Two folding blades are pivoted on top of a drone's propeller hub. This part holds the upper ends of both pivot bolts and limits the blades' swing to 90 degrees each way.

Datum is the hub's flat top, on the rotor's axis. The bolts are 40 mm either side of it. Each has an 8 mm shoulder, 25 mm long, seated 1.8 mm below the datum, with a 13 mm head. Blade eye, washers and a spring washer fill the height from 0 to 18.2 mm; the spring washer pushes everything up against the heads.

The blade's eye has a 16 mm radius round the bolt. Its neck widens to 17.5 mm each side of its centre line, 14 mm out.

Each blade pulls outward with 4.6 kN at 4,000 rpm, at 9.7 mm above the datum. Weight matters, and spray gets everywhere. We use 2,400 a year.

The blade pulls nearly midway between hub and bar, so the bar takes about half: 2.3 kN, in tension between the two bolts. I mill it from 7075 and anodise it.

The bar is 26 mm wide and 5 mm thick, which fills the space left under the bolt heads. Its holes are 8 mm, close on the shoulders. A window of 14 x 32 mm in the middle saves weight. It leaves 12 x 5 mm of metal, and 2.3 kN there gives 38 MPa, which is low for this alloy.

Two pillars, 18.2 mm high, reach down to the hub. Their outer faces are 17.4 mm from the bolts' axes. The eye passes with 1.4 mm of room, but the wider neck meets the pillar when the blade stands at a right angle. The stops thus need no extra parts.

The model, in build123d:

```python
"""Propeller bar. It ties the two bolts together, and the wave washers press it up against their heads. Its pillars stop the blades."""

from build123d import *

BLADE_PIVOT = 40
CLAMP_W = 26
BLADE_WASHER_T = 1
WAVE_GAP = 1.2
BOSS_H = 15
FORK_GAP = WAVE_GAP + BOSS_H + 2 * BLADE_WASHER_T
BAR_T, BAR_WINDOW, BAR_CORNER = 5, (14, 32), 4
PILLAR_Y = (17, 22.6)
BOLT_D = 8
MIN = (Align.CENTER, Align.CENTER, Align.MIN)

with BuildPart() as bar:
    with BuildSketch(Plane.XY.offset(FORK_GAP)):
        SlotCenterToCenter(2 * BLADE_PIVOT, CLAMP_W, rotation=90)
        RectangleRounded(*BAR_WINDOW, BAR_CORNER, mode=Mode.SUBTRACT)
        with GridLocations(0, 2 * BLADE_PIVOT, 1, 2):
            Circle(BOLT_D / 2, mode=Mode.SUBTRACT)
    extrude(amount=BAR_T)
    with GridLocations(0, sum(PILLAR_Y), 1, 2):
        Box(CLAMP_W, PILLAR_Y[1] - PILLAR_Y[0], FORK_GAP, align=MIN)

result = bar.part
```
